We need a gear that lets an angle sensor follow a slow joint. The joint turns 136 degrees between its stops and is driven by a single-start, right-handed worm through 24 teeth. This gear meshes with the same worm: axial module 1.5, pitch diameter 17.5 mm.

The sensor's shaft crosses the worm's axis at a right angle, 20.04 mm away. It is 4 mm in diameter with a flat 1.5 mm from its axis. That flat starts 2 mm below the worm's axis and runs 9 mm up to the shaft's end. The sensor reads up to 360 degrees, and more turn means finer reading. A round pocket of 26.6 mm surrounds the gear, with a nut just below the flat and a lid 12 mm above the worm's axis. It only has to overcome the sensor's friction, in grease. Volume is 600 a year.

With almost no load, the choice turns on tooth count and on a true seat. Fifteen teeth turn the sensor 24 / 15 = 1.6 times as far as the joint, so 136 degrees become 218, well inside its 360.

At module 1.5 that gives a pitch diameter of 22.6 mm, which suits the shaft distance, and a tip diameter of 25.6 mm, with 0.5 mm of room all round. The teeth lean by 4.9 degrees, the worm's lead angle. A face of 4 mm, centred on the worm, is enough for this load.

Free-machining brass hobs cleanly and runs well on steel. Teeth are thinned for 0.14 mm of backlash, which costs about 0.4 degrees at the joint.

A 9 mm hub adds 5 mm, so the D-shaped bore uses all 9 mm of the flat and the gear sits square. The bore has 0.04 mm of play, to be filled by adhesive.

The model, in build123d:

```python
"""Sensor gear."""

import math
from build123d import *

SIDES = (-1, 1)


def cos(degrees):
    return math.cos(math.radians(degrees))


def tan(degrees):
    return math.tan(math.radians(degrees))


MODULE = 1.5
WORM_D = 17.5
BACKLASH = 0.14
LEAD_ANGLE = math.degrees(math.atan(MODULE / WORM_D))
SENSOR_TEETH, SENSOR_FACE, SENSOR_HUB, SENSOR_HUB_L, SENSOR_SHAFT_D, SENSOR_FLAT = 15, 4, 9, 5, 4, 1.5
SENSOR_PITCH_R = MODULE * SENSOR_TEETH / cos(LEAD_ANGLE) / 2
D_PLAY = 0.04
SENSOR_GEAR_PROFILE = [(SENSOR_FLAT, -SENSOR_FACE / 2), (SENSOR_PITCH_R + MODULE, -SENSOR_FACE / 2), (SENSOR_PITCH_R + MODULE, SENSOR_FACE / 2), (SENSOR_HUB / 2, SENSOR_FACE / 2),
                       (SENSOR_HUB / 2, SENSOR_FACE / 2 + SENSOR_HUB_L - 0.4), (SENSOR_HUB / 2 - 0.4, SENSOR_FACE / 2 + SENSOR_HUB_L), (SENSOR_FLAT, SENSOR_FACE / 2 + SENSOR_HUB_L)]


def section(points):
    """Half the section of a round piece: (radius, z)."""
    with BuildSketch(Plane.XZ, mode=Mode.PRIVATE) as half:
        Polygon(*points, align=None)
    return half.sketch


def d_bore(d, flat):
    """The bore for a shaft with a flat on its -y side."""
    with BuildSketch(mode=Mode.PRIVATE) as bore:
        Circle((d + D_PLAY) / 2)
        with Locations((0, -flat - D_PLAY / 2)):
            Rectangle(d, d, align=(Align.CENTER, Align.MAX), mode=Mode.SUBTRACT)
    return bore.sketch


def gear_outline(module, teeth, backlash, helix=0, z=0, turn=0):
    """Involute teeth of 20 degrees, with a tooth on the x axis."""
    pitch = module * teeth / cos(helix) / 2
    pressure = math.atan(tan(20) / cos(helix))
    base, tip, root = pitch * math.cos(pressure), pitch + module, pitch - 1.25 * module

    def flank(r, middle, side):
        roll = math.acos(min(base / r, 1))
        a = middle + side * (math.pi / teeth / 2 - backlash / pitch / 2 + math.tan(pressure) - pressure - math.tan(roll) + roll)
        return Vector(r * math.cos(a), r * math.sin(a), z)

    radii = [root + (tip - root) * k / 5 for k in range(6)]
    edges = []
    for k in range(teeth):
        middle, following = (math.radians(turn) + 2 * math.pi * n / teeth for n in (k, k + 1))
        rise, fall = ([flank(r, middle, side) for r in radii] for side in SIDES)
        edges += [Edge.make_spline(rise), Edge.make_line(rise[-1], fall[-1]), Edge.make_spline(fall[::-1]), Edge.make_line(fall[0], flank(root, following, -1))]
    return Face(Wire(edges))


twist = math.degrees(SENSOR_FACE * tan(LEAD_ANGLE) / SENSOR_PITCH_R)
teeth = gear_outline(MODULE, SENSOR_TEETH, BACKLASH, LEAD_ANGLE, -SENSOR_FACE / 2, -twist / 2)
with BuildPart() as gear:
    add(Solid.extrude_linear_with_rotation(teeth, (0, 0, 0), (0, 0, SENSOR_FACE), twist))
    revolve(section([(min(r, SENSOR_HUB / 2), z) for r, z in SENSOR_GEAR_PROFILE if (r, z) != (SENSOR_HUB / 2, SENSOR_FACE / 2)]), Axis.Z)
    extrude(d_bore(SENSOR_SHAFT_D, SENSOR_FLAT), amount=SENSOR_FACE + SENSOR_HUB_L, both=True, mode=Mode.SUBTRACT)

result = gear.part
```
